300 times a year we have to hang the moving end of a drag chain from a carriage plate. The plate's vertical edge is 12 mm thick and has two M4 threads at mid-thickness, 48 mm apart; take the point midway between them as datum. The chain's end link, 48 mm wide, hangs below with its upper face 23.8 mm under the datum. Its two M3 fixings are 30 mm apart, centred 9 mm to the left and 9 mm out from the edge. Two cables, 5 and 4 mm, have to pass close by on the right, from 16 mm outward, 15 to 21 mm below the datum, which is just above the link's upper face. The chain pulls with about 10 N, square to the plate's edge, 10 mm below the link's upper face.

An angle with one bend does this: an upright against the edge and a 17 mm leg over the link. It is laser-cut and bent from 1.2 mm stainless 304, 58 mm wide, so it needs no tool and no paint. The upright ends 5 mm above the screws, inside the plate's thickness.

On the right the leg and the lower part of the upright are cut away from 16 mm outward, up to 9 mm below the screws, which lets the cables through. That leaves 45 mm of width at the weakest place. The chain's 10 N acts 25 mm below it: 250 / (45 × 1.2² / 6) = 23 MPa, which is low for this steel.

The leg has two 3 mm holes for clinched M3 studs. The link then goes on from below, and nobody has to hold a screw from above.

The part in build123d (millimetres):

```python
"""X chain bracket."""

import math
from types import SimpleNamespace
from build123d import *

CLEARANCE = {3: 3.4, 4: 4.5, 5: 5.5, 6: 6.6}
COUNTERBORE = {3: 6.5, 4: 7.5, 5: 9, 6: 11}
COIL_HEIGHT = 28.4
AIR_GAP = 0.6
TRACK_HEIGHT = 9.7
MOTOR_STACK = COIL_HEIGHT + AIR_GAP + TRACK_HEIGHT
SADDLE_PLATE = 8.3
HEAD_WIDTH = 16
HEAD_GAP = 0.8  # screw play, tape and seats leave 0.35 to 1.25; the head reads from 0.1 to 1.5
SCALE_THICK = 1.5
SCALE_DROP = 9
SCALE_LEDGE = 1
BOARD_LENGTH = 18
BOARD_THICK = 1.6
SPACER = 25
MOTOR_CABLE = 5
SADDLE_CLAMP = (9, 39, 6.5)
COVER_TOP = 3
STRIP_THICK, STRIP_RADIUS = 0.1, 20
PIN_D = 3
ROLLER_RIDE = 0.5
RIDE = 1
X = SimpleNamespace(
    name="X", length=1040, half=67.5, base_half=66.5, height=62, seam=38, slot_z=29, slot_depth=4.6, groove=(5.5, 10), shoulder=4,
    strip=74, strip_ends=(-520, 465), stroke=760, mid=-17.5, at=-112,
    lid=(72, 57), top=79, bar=(48, 38), lid_screw=(56, 47), cap_screws=[(61.5, 6)], cap_half=67.5, cap_corner=4,
    floor=7, wall=58.5, wall_top=48, mouth=31, roof=4,
    coil=(151, 55), coil_at=9, coil_rows=(-10, 10), track=192, tracks=5,
    rail=(12, 8), rail_v=42.5, rail_seat=19, rail_length=970, rail_pitch=25, rail_web=3.5,  # MGN12 rail
    block=(45.4, 27, 13), block_lift=3, block_holes=(20, 20), block_thread=3.5, block_u=54,  # MGN12H block
    saddle=(75, 55.5), leg=(15, 29), post=(15.5, 17), neck=30, table_screw=(20.6, 23.5, 5), rib_screw_v=18,
    web=26, window=15, cable_holes=(12.2, 4.4), cable_z=67, roller=(10, 25), rollers=(2, 3), lift_u=31.5, press_u=63.5,
    end_screw=6, block_screw_v=48.5, buffer=20, buffer_v=38, foot_screw=5, scale=830, park=300, flag_u=-20,
)
Y = SimpleNamespace(
    name="Y", length=388, half=52, base_half=52, height=60, seam=31, slot_z=26.5, slot_depth=4.1, groove=(7, 17), shoulder=1,
    strip=54, strip_ends=(-194, 194), stroke=250, mid=0, at=6,
    lid=(56, 40), top=73, bar=(35, 28), lid_screw=(40.5, 32), cap_screws=[(47, 16.5), (33, 5.5)], cap_half=52.5, cap_corner=3,
    floor=6, wall=46, wall_top=41, mouth=21, roof=2.5,
    coil=(87, 45), coil_at=8.5, coil_rows=(0,), track=128, tracks=3,
    rail=(9, 6.5), rail_v=33.5, rail_seat=20.5, rail_length=365, rail_pitch=20, rail_web=3,  # MGN9 rail
    block=(39.9, 20, 10), block_lift=2, block_holes=(16, 15), block_thread=3, block_u=32,  # MGN9H block
    saddle=(48, 43.7), leg=(12, 23.3), post=(9, 10.5), neck=20, table_screw=(13.3, 15, 4), rib_screw_v=9,
    web=18, window=8.5, cable_holes=(5.8, -5.8), cable_z=64.1, roller=(8, 27.5), rollers=(1, 2), lift_u=22.5, press_u=48.5,
    end_screw=4, block_screw_v=39.5, buffer=10, buffer_v=32.5, foot_screw=4, scale=290, park=120,
    flag_u=0,
)
for m in (X, Y):
    m.coil_seat = m.floor + MOTOR_STACK
    m.saddle_top = m.coil_seat + SADDLE_PLATE
    m.block_top = m.rail_seat + m.block[2]
    m.track_width = m.coil[1] - 4
    m.datum = m.rail_v - m.rail[0] / 2
    m.coil_end = m.coil_at - m.coil[0] / 2
    m.board_u = m.coil_end - 1 - BOARD_LENGTH / 2
    m.board_z = m.coil_seat - SPACER - BOARD_THICK
    m.clamp_u = m.coil_end + SADDLE_CLAMP[0] / 2 - 0.5
    m.fence = m.rail_v + m.block[1] / 2
    m.foot_v = m.rail_v + (m.rail[0] + COUNTERBORE[m.foot_screw]) / 2
    m.foot_seat = m.rail_seat - m.foot_screw - 1.5
    m.scale_z = m.coil_seat - SCALE_DROP
    m.head_v = -(m.wall + SCALE_LEDGE - SCALE_THICK - HEAD_GAP - HEAD_WIDTH / 2)
    m.under = m.height + RIDE
    m.web_top = m.height + m.roller[0] - 0.5
    m.lid_top = m.top - 1
    m.ear = (m.press_u + 4, m.lid[1] - 5)
    m.ceiling = m.lid_top - m.roof
    m.lift_z = m.height + m.roller[0] / 2
    m.press_z = m.lift_z + STRIP_THICK + ROLLER_RIDE
    m.ear_top = m.press_z + PIN_D / 2
    m.ramp_u = m.press_u + math.sqrt(ROLLER_RIDE * (2 * STRIP_RADIUS - m.roller[0] - ROLLER_RIDE))
    m.lug = (m.lift_u + 3.5, m.rollers[0] * m.roller[1] / 2 + 0.3)
    m.lug_top = m.lift_z + 3
    m.duct_top = m.cable_z + MOTOR_CABLE / 2 + 0.1
    m.table_seat = m.web_top - m.table_screw[2] - 0.2
    m.post_thread = m.table_screw[2] + 5.5
    m.block_shoulder = m.height - COVER_TOP - 3.5
X_NEAR_CAP = (5, 63)
ADAPTER, ADAPTER_X, ADAPTER_EDGE_HOLES, UPPER_X = (275, 104, 12), 5, (-128, -80, -65, 65, 80, 128), -6
SHEET, Y_BRACKET_SHEET = 1.2, 2
SHELF_Z = 78.5
Y_BRACKET_SCREW_Z = 9
Y_BRACKET_DROP = 8
X_BRACKET_WIDTH, X_BRACKET_LEG, X_BRACKET_TOP, X_BRACKET_NOTCH = 58, 17, 5, (16, -9)
STUD_HOLE = 3
LINK_PITCH = 20
LINK_HEIGHT = 20
LINK_TURN = 46
END_HOLE = 21
END_HOLES = 30
CROSS = X_NEAR_CAP[0] + X.length / 2 + X.at
ADAPTER_BACK = CROSS + ADAPTER[1] / 2
EDGE_HOLE_Z = X.top + ADAPTER[2] / 2
X.place = Location((0, X_NEAR_CAP[0] + X.length / 2, 0), (0, 0, 90))
Y.place = Location((UPPER_X, CROSS, X.top + ADAPTER[2]))
X.carriage, Y.carriage = X.place * Pos(X.at, 0, 0), Y.place * Pos(Y.at, 0, 0)
X.on, X.moves, Y.on, Y.moves = "bed", "X carriage", "X carriage", "Y carriage"
X_CHAIN_PIN, Y_CHAIN_PIN = (-108, 961), (-41, 496)
Y_BRACKET_FLOOR = X.top + ADAPTER[2] + Y.height + Y_BRACKET_SCREW_Z - Y_BRACKET_DROP + Y_BRACKET_SHEET
X.chain = SimpleNamespace(links=51, still=24, reach=508, rise=40, camber=-4, power=-1, way=-1, end_up=-1,
                          place=Location((*X_CHAIN_PIN, SHEET + LINK_HEIGHT / 2), (0, 0, -90)))
Y.chain = SimpleNamespace(links=16, still=3, reach=64, rise=Y_BRACKET_FLOOR - SHELF_Z - SHEET, camber=20, power=10, way=1, end_up=1,
                          place=Location((*Y_CHAIN_PIN, SHELF_Z + SHEET + LINK_HEIGHT / 2)))
X_BRACKET_X = ADAPTER_X + (ADAPTER_EDGE_HOLES[0] + ADAPTER_EDGE_HOLES[1]) / 2
X_BRACKET_HOLES = ADAPTER_EDGE_HOLES[1] - ADAPTER_EDGE_HOLES[0]
X_BRACKET_DROP = EDGE_HOLE_Z - (SHEET + LINK_HEIGHT + X.chain.rise)
UP = (0, 0, 0)
BACK = (-90, 0, 0)
HANGING = (Align.CENTER, Align.CENTER, Align.MAX)


def row(count, pitch, middle=0):
    return [middle + (k - (count - 1) / 2) * pitch for k in range(count)]


def level(spots, z, looking=UP):
    return [Location((u, v, z), looking) for u, v in spots]


X_BRACKET_STUDS = [(u, X_CHAIN_PIN[1] - X.chain.reach + END_HOLE - ADAPTER_BACK) for u in row(2, END_HOLES, X_CHAIN_PIN[0] - X_BRACKET_X)]


def oblong(u0, u1, v0, v1, radius=0):
    return [(u0, v0, radius), (u1, v0, radius), (u1, v1, radius), (u0, v1, radius)]


MID = SHEET / 2
X_BRACKET_LINE = [(MID, X_BRACKET_TOP), (MID, MID - X_BRACKET_DROP), (X_BRACKET_LEG, MID - X_BRACKET_DROP)]


def bent(line, thick=SHEET, radius=1.5 * SHEET):
    """The outline of a sheet along its middle line, whose bends have that middle radius."""
    ways = [math.atan2(b[1] - a[1], b[0] - a[0]) for a, b in zip(line, line[1:])]
    faces = []
    for side in (thick / 2, -thick / 2):
        face = []
        for (a, b), before, after in zip(line, ways[:1] + ways, ways + ways[-1:]):
            turn = math.remainder(after - before, math.tau)
            way, out = before + turn / 2, side / math.cos(turn / 2)
            face.append((a - out * math.sin(way), b + out * math.cos(way), radius - side * math.copysign(1, turn) if turn else 0))
        faces.append(face)
    return faces[0] + faces[1][::-1]


def sketch(plane, *outlines):
    """Faces from outlines, with their corner radii."""
    with BuildSketch(plane) as faces:
        for corners in outlines:
            if sum(a[0] * b[1] - b[0] * a[1] for a, b in zip(corners, corners[1:] + corners[:1])) < 0:
                corners = corners[::-1]
            Polygon(*[c[:2] for c in corners], align=None)
            for radius in {c[2] for c in corners if c[2:] and c[2]}:
                spots = [c[:2] for c in corners if c[2:] and c[2] == radius]
                fillet([v for v in faces.vertices() if any(math.dist((v.X, v.Y), s) < 1e-4 for s in spots)], radius)
    return faces.sketch


def drilled(places, diameter, depth):
    with Locations(*places):
        Cylinder(diameter / 2, depth, align=HANGING, mode=Mode.SUBTRACT)


def chain_headings(chain, travel=0):
    """Each link's angle with the carriage so far from its drawn place: a flat run, the bend, and an arched upper run."""
    def headings(start, top):
        arch = lambda k: top + chain.camber * (max(k - start, 3) / (chain.links - 1 - start)) ** chain.power
        return [max(0, min((k - start) * LINK_TURN, arch(k))) for k in range(chain.links)]

    def miss(start, top):
        u, z = chain_pins(headings(start, top))[-1]
        return complex(u - chain.reach - chain.way * travel, z - chain.rise)

    start, top, step = (chain.links - 5 + (chain.reach + chain.way * travel) / LINK_PITCH) / 2, 175 - chain.camber / 2, 0.001
    for _ in range(20):
        off = miss(start, top)
        a, b = (miss(start + step, top) - off) / step, (miss(start, top + step) - off) / step
        start, top = start - (off / b).imag / (a / b).imag, top - (off / a).imag / (b / a).imag
    return headings(start, top)


def chain_pins(headings):
    pins = [(0, 0)]
    for angle in map(math.radians, headings):
        pins.append((pins[-1][0] + LINK_PITCH * math.cos(angle), pins[-1][1] + LINK_PITCH * math.sin(angle)))
    return pins


for m in (X, Y):
    lie = chain_headings(m.chain)
    m.links = [m.chain.place * Location((u, 0, z), (0, -angle, 0)) for (u, z), angle in zip(chain_pins(lie), lie)]
    m.fixed_end = m.chain.place * Rot(0, 0, 180)
    m.moving_end = m.chain.place * Location((m.chain.reach, 0, m.chain.rise), (0, 180, 0) if m is X else (0, 0, 180))

with BuildPart() as piece:
    extrude(sketch(Plane.YZ, bent(X_BRACKET_LINE)), X_BRACKET_WIDTH / 2, both=True)
    extrude(sketch(Plane.XZ, oblong(X_BRACKET_NOTCH[0], X_BRACKET_WIDTH / 2, -X_BRACKET_DROP, X_BRACKET_NOTCH[1])), -X_BRACKET_LEG, mode=Mode.SUBTRACT)  # the lower carriage's cables pass here
    drilled([Location((u, SHEET, 0), BACK) for u in row(2, X_BRACKET_HOLES)], CLEARANCE[4], SHEET)
    drilled(level(X_BRACKET_STUDS, SHEET - X_BRACKET_DROP), STUD_HOLE, SHEET)

result = piece.part
```
